- Carries a small foam gear that wipes grease onto a drive pinion, inside a steel box.
- Datums: inner face of the left wall, inner face of the front wall.
- Gear axle: parallel to the left wall, 78 mm from it. Its shoulder seats 8 mm behind the front wall, and its M8 stud is 6 mm long and points forward.
- Left wall: 20 mm thick, two 8 mm holes one above the other, 20 mm apart, centred on the axle's height and 28 mm behind the front wall. M6 x 30 screws come from outside.
- The gear is shifted until it runs without pressure, so the load is only its own weight.
- Below it, a reducer's nose of 33 mm radius is centred 61.5 mm under the axle.
- It must lift out through the open top. 100 a year.

One fold joins the two faces that matter: a 40 mm leg on the left wall and an arm reaching 95 mm across to the axle. Only 8 mm lies between the axle's shoulder and the front wall, so the sheet is 6 mm, with 2 mm to spare. That thickness also takes the whole 6 mm stud.

The M8 thread is 78 mm from the wall. Two M6 threads in the leg, 20 mm apart, take the screws from outside, so nobody has to hold a nut inside the box. The wall's 8 mm holes let the bracket shift 1 mm each way to set the gear.

It is 40 mm wide. Half of that leaves 8.5 mm to the reducer's nose below.

Laser-cut S235, folded and tapped, needs no tooling for a part with almost no load. It is zinc plated.

CAD program (CadQuery, mm):

```python
"""Z foam bracket, drawn lying: x points down from the axle's height, y to the right from the left wall's inner face,
and z forward, with z = 0 at the arm's front face, 2 mm behind the front wall."""

import math
import cadquery as cq

CORNER_R = 4


def row(middle, pitch, count):
    return [middle + (k - (count - 1) / 2) * pitch for k in range(count)]


X_GUIDE = dict(w=23, h=22, pitch=60, block_w=48, block_h=40, steel=58, square=35, thread=6, deep=8, gap=5.5)
Z_GUIDE = dict(w=28, h=23, pitch=80, block_w=60, block_h=42, steel=70, square=40, thread=8, deep=10, gap=10)
RACK_PITCH = 20 / 3  # along the rack: 200 mm to 30 teeth
RACK_HOLE = 8
RACK_LINE = 22
Z_TEETH = 40
FOAM_TEETH = 18


def pitch_r(teeth):
    return teeth * RACK_PITCH / (2 * math.pi)


BEAM_Z = 851
RAIL_PAD_T = 10
PLATE_T = 20
SLIDE_Y = -RAIL_PAD_T - X_GUIDE["block_h"]  # SLIDE_Y, BACK_Y and BOX_Y: rear faces of the two plates behind the box's side walls, and of those walls
BACK_Y = SLIDE_Y - PLATE_T
BOX_Y = BACK_Y - PLATE_T
BOX_Z = BEAM_Z + 105
BOX_D = 210
FRONT_Y = BOX_Y - BOX_D
RAM_X = 475
RAM = 120
SEAT_DEEP = 3
SEAT = RAM / 2 - SEAT_DEEP
BOX_IN = SEAT + Z_GUIDE["block_h"]
Z_RACK_X = RAM_X + 35.5
Z_DRIVE = (Z_RACK_X + RACK_HOLE - RACK_LINE - pitch_r(Z_TEETH), BOX_Z + 81)
Z_FOAM = (Z_DRIVE[0], Z_DRIVE[1] + pitch_r(Z_TEETH) + pitch_r(FOAM_TEETH))  # it runs on the drive pinion, and so greases every tooth that carries
BRACKET_T, BRACKET_W, BRACKET_LEG, BRACKET_REACH, BRACKET_Y = 6, 40, 40, 95, FRONT_Y + 2  # it lifts out at the top of the box
BRACKET_SCREWS = [(BRACKET_Y + 26, z) for z in row(Z_FOAM[1], 20, 2)]


def bent_angle(t, width, leg, reach):
    """Its leg's back lies at y = 0, its top at z = 0."""
    return (
        cq.Workplane("YZ")
        .polyline([(0, 0), (0, -leg), (t, -leg), (t, -t), (reach, -t), (reach, 0)])
        .close()
        .extrude(width / 2, both=True)
        .edges("|X")
        .edges(cq.selectors.NearestToPointSelector((0, 0, 0)))
        .fillet(2 * t)
        .edges("|X")
        .edges(cq.selectors.NearestToPointSelector((0, t, -t)))
        .fillet(t)
        .edges("(|Z and >Y) or (|Y and <Z)")
        .fillet(CORNER_R)
    )


def bracket_holes():
    """The axle's thread, and the two in the leg."""
    return (0, Z_FOAM[0] - RAM_X + BOX_IN), [(Z_FOAM[1] - z, BRACKET_Y - y) for y, z in BRACKET_SCREWS]


axle, fixings = bracket_holes()
bracket = (
    bent_angle(BRACKET_T, BRACKET_W, BRACKET_LEG, BRACKET_REACH)
    .copyWorkplane(cq.Workplane("XY"))
    .pushPoints([axle])
    .hole(8, BRACKET_T)
    .copyWorkplane(cq.Workplane("XZ"))
    .pushPoints(fixings)
    .hole(6, BRACKET_T)
)

result = bracket
```
